The vertical ram of a router is a welded steel box that slides on two rails, one on each flank. This is its right flank.

Datum: the ram's centre at its foot; x to the right, y to the rear, z up.
- Front and back plates, 12 mm thick and 200 mm wide, lie at y = -82 to -70 and 70 to 82. The flank closes the box at x = 100, from z = 0 to 1400.
- Rail: 28 mm wide and 1360 mm long from z = 0, centred on y = 45, its seat at x = 112. M8 screws at 80 mm pitch, the first at z = 40. It needs a straight edge to lie against.
- The rail's blocks cover y = 15 to 75 and run 6 mm above the seat.
- A sheet cover is held at y = -40, z = 260, 780 and 1300, by M6.
- One block presses with up to 1.7 kN.

30 a year.

The flank is both a wall of the box and the bed of a precision rail. Welding bends plate, so the rail's seat has to be cut afterwards.

I laser-cut S235, 15 mm thick, 150 x 1400 mm. Once the ram is welded and stress-relieved, a groove 3 mm deep and 30 mm wide is milled from end to end. Its front edge at y = 31 is the shoulder for the rail, and 2 mm stays free behind. The shoulder stands 3 mm above the seat, half of what the blocks allow.

Under the groove 12 mm remains, which gives the 17 M8 threads one and a half diameters.

The plate is 150 mm deep, not 164 like the box. It overlaps the edges of front and back plates by 5 mm and leaves a 7 mm step for an outside weld. Three M6 threads take the cover.

CAD program (CadQuery, mm):

```python
"""Right ram side."""

import cadquery as cq


def row(pitch, count, mid=0):
    return [mid + pitch * (k - (count - 1) / 2) for k in range(count)]


EDGE_BREAK = 0.3  # pieces within a hand's reach that are too large to tumble have their cut edges dressed by hand
SEAT = 3
RAIL_W = 28
RAIL_PITCH = 80
Z_RAIL_L = 1360
RAM_W = 224
RAM_L = 1400
RAM_SIDE_T = 15
RAM_SIDE_D = 150
RAM_FLANK = RAM_W / 2 + SEAT
RAM_IN_W = 2 * (RAM_FLANK - RAM_SIDE_T)
Z_RAIL_Y = 45
RAM_COVER_SCREWS = (-40, [260, 780, 1300])


def rail_screws(length):
    return row(RAIL_PITCH, length // RAIL_PITCH)


flank = cq.Workplane("YZ", origin=(RAM_FLANK, 0, 0))
cover_y, cover_zs = RAM_COVER_SCREWS

plate = (
    cq.Workplane("XY", origin=(RAM_IN_W / 2, 0, 0))
    .box(RAM_SIDE_T, RAM_SIDE_D, RAM_L, centered=(False, True, False))
    .faces("<X or >X").edges().chamfer(EDGE_BREAK)
    # rail seat
    .copyWorkplane(flank)
    .pushPoints([(Z_RAIL_Y + 1, RAM_L / 2)])
    .rect(RAIL_W + 2, RAM_L)
    .cutBlind(-SEAT)
    # rail screws, M8
    .copyWorkplane(flank)
    .pushPoints([(Z_RAIL_Y, z + Z_RAIL_L / 2) for z in rail_screws(Z_RAIL_L)])
    .hole(8)
    # cover screws, M6
    .copyWorkplane(flank)
    .pushPoints([(cover_y, z) for z in cover_zs])
    .hole(6)
)

result = plate
```
